Where the steel outlet tube of a charcoal blower meets its plastic neck, there is a raw tube end and two latch holes. We want a trim ring that hides them and can't come loose. Distances run forward from the neck's flat face, which is 27.6 mm across inside its rounded edge.

The neck carries a spout 22.9 mm across, flaring to 23.7 mm at the face. Two opposite sprung studs on it, 2.8 mm wide, stand out to 23.6 mm across, 5 mm from the face. The ring goes over spout and studs first.

The tube then follows: 23.8 mm outside, 22.8 mm inside. It ends 1.5 mm from the face, and its 3 mm holes take the studs.

It may reach 60 °C here, with ash and dew about. The front 50 mm of the tube, which ends 67.5 mm from the face, must stay bare. 200,000 a year.

The ring is held in two ways. Its bore is 23.7 mm, 0.1 mm tight on the tube. At the back, a 1.5 mm thick lip steps in to 23.0 mm and lies shut in between the tube's end and the neck, so the ring can't slide forward even if the grip relaxes.

That lip would foul the studs, which stand out to 23.6 mm, so it has two 3.6 mm gaps for them to pass. Its rear edge is eased to clear the spout's flare.

The ring is 9.5 mm long. It covers the holes, which end 6.5 mm from the face, and leaves 58 mm of tube bare. The bore opens to 23.9 mm at the front, to lead the tube in. Outside, it steps from 26.8 to 26 mm, which leaves a wall of about 1.5 mm at the thicker part.

ABS is good for 60 °C. The shape has no undercut and comes from a plain two-part mould.

The part in CadQuery (millimetres):

```python
"""Collar. It covers the tube's end and holes, and its lip lies shut in between tube and neck. Its axis is Z, pointing forward, and the neck's flat face lies at Z = 52.5."""

from math import radians, tan
import cadquery as cq

DRAFT = 1
PLAY = 0.2
LEAD = 0.4
PUSH_FIT = 0.1  # the tube is so much tight on the spout and in the collar
NECK_X = 52.5
TUBE_D = 23.812
TUBE_WALL = 0.5
TUBE_X = 54
CATCH_ARM_W = 3.6
COLLAR_R, STEP_R, STEP_X, COLLAR_X = 13, 13.4, 57.5, 62
TUBE_BORE_R = TUBE_D / 2 - TUBE_WALL

LIP_R = TUBE_BORE_R + PLAY / 2
SEAT_R = (TUBE_D - PUSH_FIT) / 2
MOUTH_R = (TUBE_D + PUSH_FIT) / 2

collar = (
    cq.Workplane("XY", origin=(0, 0, NECK_X))
    .circle(STEP_R)
    .extrude(STEP_X - NECK_X, taper=DRAFT)
    .faces(">Z")
    .edges()
    .fillet(0.2)
    .faces(">Z")
    .workplane()
    .circle(COLLAR_R)
    .extrude(COLLAR_X - STEP_X, taper=1.2)
)

bore = (
    cq.Workplane("XZ")
    .polyline(
        [
            (0, NECK_X),
            (LIP_R + LEAD, NECK_X),
            (LIP_R, NECK_X + LEAD),
            (LIP_R, TUBE_X),
            (SEAT_R, TUBE_X),
            (SEAT_R, COLLAR_X - (MOUTH_R - SEAT_R) / tan(radians(DRAFT))),
            (MOUTH_R, COLLAR_X),  # leads the tube in
            (0, COLLAR_X),
        ]
    )
    .close()
    .revolve(360, (0, 0, 0), (0, 1, 0))
)

# two gaps in the lip pass the studs
gaps = (
    cq.Workplane("XY", origin=(0, 0, NECK_X))
    .rect(TUBE_D, CATCH_ARM_W)
    .extrude(TUBE_X - NECK_X)
    .intersect(
        cq.Workplane("XY", origin=(0, 0, NECK_X))
        .circle(SEAT_R)
        .extrude(TUBE_X - NECK_X)
    )
)

result = collar.cut(bore).cut(gaps)
```
